- Clamp the outer rings of two sealed angular contact bearings, 12 × 28 × 8 mm each, in the housing at the driven end of a ball screw.
- Housing: a 48 mm round boss with a 28 mm bore. The near bearing's face lies 2 mm inside the boss's face, and more if the pair is narrow. Four M4 threads, 9 mm deep, lie on a 38 mm circle at 45° to the vertical.
- Bearing: its outer ring is 22.7 mm inside; the seal and the inner ring must not be touched.
- The screw has a 17 mm collar that turns through this part at 2,640 rpm. It reaches 10 mm out from the bearing's face.
- Chips must be kept off the bearing's seal.
- A fixed cover of 25.5 mm inner radius arches over the boss.
- Worst pull on the rings: 882 N, outward.
- One per machine, 1,000 a year.

Everything here is round about one axis except four holes, so it is turned from free-cutting steel bar, faced in soft jaws and drilled in a jig. Blackening protects it.

A 27.9 mm spigot enters the bore and presses the outer ring. It is 2.7 mm long against the 2 mm depth, so the flange stands 0.7 mm off the boss. The screws therefore always clamp the bearings and never close on the housing first.

A recess, 23 mm across and 1 mm deep, leaves only a narrow land on the outer ring and keeps off seal and inner ring. The bore is 17.5 mm, which leaves 0.25 mm round the turning collar: close enough to hold chips back without rubbing.

The flange matches the boss at 48 mm and is 6 mm thick. The 882 N pull shares out to about 220 N on each M4 screw. In total the part is 8.7 mm long, so the collar runs through it completely.

CAD program (FreeCAD, mm):

```python
"""Bearing retainer. The spigot presses the outer rings; the flange stands 0.7 off the boss, more than the pair's width can fall short.

z runs from the flange's outer face toward the bearings."""

import math
import FreeCAD as App
import Part
from FreeCAD import Vector

CLEAR = {3: 3.4, 4: 4.5, 5: 5.5, 6: 6.6}
MOUTH = 0.3  # chamfer on the bore's edge in the recess
LEAD_IN = 0.5  # chamfer on the flange's rim and the spigot
THRUST = (12, 28, 8)
BOSS_D = 48
RECESS_D, RECESS_DEEP = 23, 1  # the retainer touches the outer ring only
RETAINER_T, RETAINER_SPIGOT, RETAINER_PCD = 6, 2.7, 38
RETAINER_ANGLES = (45, 135, 225, 315)
SPACER_D = 17  # the screw's collar
GAP_SEAL_D = SPACER_D + 0.5  # the retainer closes round the collar, and keeps chips off the bearing's seal


def bolt_circle(diameter, angles):
    return [(diameter / 2 * math.cos(math.radians(a)), diameter / 2 * math.sin(math.radians(a))) for a in angles]


RETAINER_SPIGOT_D = THRUST[1] - 0.1

top, spigot, bore, rim = RETAINER_T + RETAINER_SPIGOT, RETAINER_SPIGOT_D / 2, GAP_SEAL_D / 2, BOSS_D / 2
profile = [(bore, 0), (rim - LEAD_IN, 0), (rim, LEAD_IN), (rim, RETAINER_T - LEAD_IN), (rim - LEAD_IN, RETAINER_T), (spigot, RETAINER_T),
           (spigot, top - LEAD_IN), (spigot - LEAD_IN, top), (RECESS_D / 2, top), (RECESS_D / 2, top - RECESS_DEEP),
           (bore + MOUTH, top - RECESS_DEEP), (bore, top - RECESS_DEEP - MOUTH)]
points = [Vector(r, 0, z) for r, z in profile]
retainer = Part.Face(Part.makePolygon(points + points[:1])).revolve(Vector(0, 0, 0), Vector(0, 0, 1), 360)
holes = [Part.makeCylinder(CLEAR[4] / 2, top + 2, Vector(x, y, -1)) for x, y in bolt_circle(RETAINER_PCD, RETAINER_ANGLES)]
retainer = retainer.cut(holes)

result = retainer
Part.show(result)
```
